Design the body of a battery drawer that rolls out of a rail cart. Datum: the middle of its back edge, on the underside.
- It carries eight cells, a block 352 wide, 446 long and 285 high, 132 kg. Their lower edges are chamfered 3 mm.
- End plates 3 mm thick are welded in before and behind the cells, 448 mm apart.
- It rolls on two rows of 24 mm wide rollers, centred at ±162 mm, between guides 362 mm apart.
- From its back to the closed cover there is 509 mm.
- A 12 mm handle bar is welded between its sides, at 501 mm, 180 up.
- A shoulder screw, 10 mm, locks it from above at 125 right, 482 forward.
- Warm, slightly acid air.
- 180 a year.

A floor and two sides are enough, since the ends are separate plates. I fold them from one 3 mm S235 blank into a channel 360 mm wide, 200 high and 508 long. Inside it is 354, which leaves the cells 2 mm, and outside it has 1 mm a side between the guides. The floor is flat over only 348, but the cells' chamfers clear the bends, whose inside radius is 3 mm.

The rollers run out to 174 mm from the middle, just where the floor's flat ends and the bend begins. So the sides stand almost over them and stiffen the floor where it is carried.

The sides end at 200 mm: high enough to hold the handle at 180, while the cells' upper part stays open to the air. The channel runs on past the front plate to carry that handle.

The locking hole is 10.5 mm for the 10 mm shoulder. The welded tray is powder-coated against the battery's air.

CAD program (build123d, mm):

```python
"""Tray."""

from build123d import *

CUT_PLAY = 0.5
TRAY_W = 360
TRAY_L = 508
TRAY_H = 200
TRAY_T = 3
TRAY_PIN = (10, 10, 8, 13)
TRAY_PIN_AT = (125, 482)


def folded(t, *corners):
    """The section of a strip of thickness t whose middle runs through the corners, bent to an inside radius of t."""
    with BuildSketch() as section:
        with BuildLine():
            FilletPolyline(*corners, radius=1.5 * t)
        trace(line_width=t)
    return section.sketch


def channel(width, height, t):
    return folded(t, ((t - width) / 2, height), ((t - width) / 2, t / 2), ((width - t) / 2, t / 2), ((width - t) / 2, height))


with BuildPart() as tray:
    extrude(Plane.XZ * channel(TRAY_W, TRAY_H, TRAY_T), amount=TRAY_L, dir=(0, 1, 0))
    with Locations((*TRAY_PIN_AT, TRAY_T)):
        Hole((TRAY_PIN[0] + CUT_PLAY) / 2)

result = tray.part
```
